A research robot carries upright circuit boards beside its motor amplifiers. This part stands on the amplifier shelf and holds one end of a board.

- Shelf: 10 mm thick, with a 5.5 mm hole. Take the hole's axis and the shelf's top as datum.
- Board: 1.6 mm thick, its back face 5 mm from the axis. Two 3.2 mm holes lie in line with the axis, 51 and 97 mm above the shelf.
- The shelf ends 7 mm from the axis, measured along the board.
- Plugs are pushed on by hand, toward this part, with up to 50 N. Assume that the upper hole takes it all.
- Dry indoor air with some dust.
- Four a year.

Four pieces a year call for bar stock and a few holes. I saw a 103 mm length of 10 mm square 6061 bar. Its flat side puts the board's back exactly 5 mm from the axis without any milling, and it stays 2 mm inside the shelf's edge.

The foot gets one M5 thread, 12 mm deep, for a screw from under the shelf. Two M3 threads at 51 and 97 mm go right through, which is easier to tap than blind holes. The top ends 6 mm above the upper one.

A 50 N push at 97 mm bends the foot with 4.85 N m. On the section around the M5 hole, about 160 mm³, that is 30 MPa, far below the alloy's yield. To keep the 10 mm foot from tipping, the screw must clamp with 4.85 / 0.005 = 970 N, which an M5 does easily.

The part in CadQuery (millimetres):

```python
"""Board post."""

import math
import cadquery as cq

PITCH = {3: 0.5, 4: 0.7, 5: 0.8, 6: 1, 8: 1.25, 10: 1.5, 12: 1.75}
AMP_SHELF_TOP = -189
AMP_SHELF_T = 10
BAY_BOARD_AT = (249, -80, -115)
BAY_BOARD_HOLES = ((-52, -23, 3.2), (-52, 23, 3.2), (53, 0, 4.3))

POST_W = 10
POST_SCREW_D, POST_SCREW_LENGTH = 5, 20
POST_SCREW_DEPTH = math.ceil(POST_SCREW_LENGTH - AMP_SHELF_T + 2 * PITCH[POST_SCREW_D])
POST_HOLES = [BAY_BOARD_AT[2] + v - AMP_SHELF_TOP for _, v, _ in BAY_BOARD_HOLES[:2]]
POST_H = POST_HOLES[1] + 6

post = (
    cq.Workplane("XY")
    .box(POST_W, POST_W, POST_H, centered=(True, True, False))
    .copyWorkplane(cq.Workplane("XZ", origin=(0, -POST_W / 2, 0)))
    .pushPoints([(0, z) for z in POST_HOLES])
    .hole(3, POST_W)
    .faces("<Z")
    .workplane(origin=(0, 0, 0))
    .hole(POST_SCREW_D, POST_SCREW_DEPTH)
    .faces("<Z")
    .workplane(origin=(0, 0, 0))
    .hole(POST_SCREW_D - PITCH[POST_SCREW_D], POST_SCREW_DEPTH + 2 * PITCH[POST_SCREW_D])
)

result = post
```
